- Spacer inside a small round plug: it keeps the contact insert seated and insulates the solder cups from the earthed metal shell.
- Datum: back face of the contact insert.
- Shell: 14 mm bore, ending 12.2 mm behind the datum. A nut with a flat floor closes it there and holds the spacer.
- Ten solder cups stand 5 mm out of the insert. The outermost reach 11.7 mm across.
- Mating pushes the insert back with at most 50 N.
- It is threaded over the wires before soldering and slides into place afterwards, by hand.
- Circuits carry 0.5 A. 0 to 60 C.
- One per plug, 2,000 a year.

Between the cups and the bore there is room for a wall of about 1 mm, and the piece must both insulate and take a push. A plain tube does that, turned from acetal, which cuts cleanly at this wall and slides easily into the shell. A mould would gain nothing on so simple a section.

The outside is 13.9 mm, 0.1 mm under the bore. The 12.4 mm bore leaves 0.35 mm round the outermost cups, so the tube passes over finished solder joints. That gives a 0.75 mm wall.

The length is 12.2 mm, the full distance from insert to nut, so the insert cannot back away from its seat. Even if the whole 50 N reached the tube, its end area of 31 mm² would see 50 / 31 = 1.6 MPa.

CAD program (CadQuery, mm):

```python
"""Branch follower. It lines the shell round the cups, and holds the insert on its step."""

import cadquery as cq

PLAY = 0.1
B_SHELL_END = 24
B_BORE = 14
B_INSERT_END = 11.8
B_FOLLOWER_BORE = 12.4

inside = B_FOLLOWER_BORE
outside = B_BORE - PLAY
thickness = B_SHELL_END - B_INSERT_END

ring = cq.Workplane("XY").circle(outside / 2).circle(inside / 2).extrude(thickness)

result = ring
```
